The rod links an air piston to the cross pin that works two gripping hooks. Datum: the shoulder that the piston is clamped against; forward is toward the hooks.

- Behind the shoulder: 11 mm of piston, shim and washer, then a thin M10 nut 5 mm high. The piston's 10.04 mm bore centres on the stud, and an O-ring in the piston seals on it 1 to 3 mm behind the shoulder.
- A nominal 16 mm liner and rod seal run on the rod. Over the 26.2 mm stroke they touch it between 4 and 43 mm forward.
- The rod is fitted from behind, through seal lips of 15.4 mm free diameter.
- A 6.5 mm cross pin passes square through the axis at 85.5 mm.
- The two hooks lie either side of the rod, along the pin, with inner faces 10.9 mm apart. They reach up to 27 mm behind the pin's axis. In each hook a cam roller turns on the pin; the two rollers' inner faces are 10.5 mm apart.
- With the rod fully out, a blind wall stands 8.8 mm ahead of the pin's axis.
- Load: 754 N push, 633 N pull, a million cycles.

600 a year.

Wear and fit settle this piece; strength does not. At the pin hole about 69 mm² remain, so 754 N gives 11 MPa. 42CrMo4 gives a firm base for hard chrome, which the seal and liner need.

The rod is turned on a centre with a 17 mm M10 stud, one millimetre longer than the stack and nut. Only the stud's last 8 mm are threaded: the 9 mm next to the shoulder stay plain at 10 mm, to centre the piston and to seal, as a thread under the O-ring would leak. The running length is ground to 15.93 mm before plating, which leaves room for the chrome and running play in the 16 mm liner.

The front 35.5 mm is turned down to 14.5 mm, so that it passes the 15.4 mm seal lips without cutting them. Two milled flats leave it 10.4 mm thick, with 0.25 mm to each hook and 0.05 mm to each cam roller. They start 28 mm behind the pin, just clear of the hooks' reach.

The pin hole is reamed to 6.52 mm, a slip fit. The nose ends 7.3 mm past the pin: 4 mm of metal ahead of the hole, and 1.5 mm short of the wall.

CAD program (CadQuery, mm):

```python
"""Piston rod."""

import cadquery as cq

EDGE, LEAD = 0.3, 0.5  # broken edges; lead-in chamfers
ROD_D, ROD_TO_PIN, ROD_NOSE, ROD_LEAD = 16, 85.5, 7.3, 1.5
ROD_PLAY = 0.07  # off the ground rod: room for its chrome and for the anodising of the liner's seat, and the running play
STUD_D = 10
STUD_L = 17
FLAT_D, FLAT_T, FLAT_L = 14.5, 10.4, 35.5  # the flats pass the wiper's lips without touching
PIN_D = 6.5
SLIP = 0.02


def turned(points):
    """A turned piece, from (diameter, z) points of half its section."""
    half = cq.Workplane("XZ").polyline([(d / 2, z) for d, z in points]).close()
    return half.revolve(360, (0, 0, 0), (0, 1, 0))


d, end = ROD_D - ROD_PLAY, ROD_TO_PIN + ROD_NOSE
rod = turned([(0, -STUD_L), (STUD_D - 2, -STUD_L), (STUD_D, 1 - STUD_L), (STUD_D, 0), (d, 0),
              (d, end - FLAT_L - ROD_LEAD), (FLAT_D, end - FLAT_L), (FLAT_D, end - LEAD),
              (FLAT_D - 2 * LEAD, end), (0, end)])
flats = (
    cq.Workplane("XY", origin=(0, 0, end))
    .pushPoints([(0, s * (FLAT_T + ROD_D) / 2) for s in (-1, 1)])
    .rect(ROD_D, ROD_D)
    .extrude(-FLAT_L)
)
rod = (
    rod.cut(flats)
    .copyWorkplane(cq.Workplane("ZX", origin=(0, FLAT_T / 2, ROD_TO_PIN)))
    .pushPoints([(0, 0)])
    .cskHole(PIN_D + SLIP, PIN_D + SLIP + 2 * EDGE, 90)
)

result = rod
```
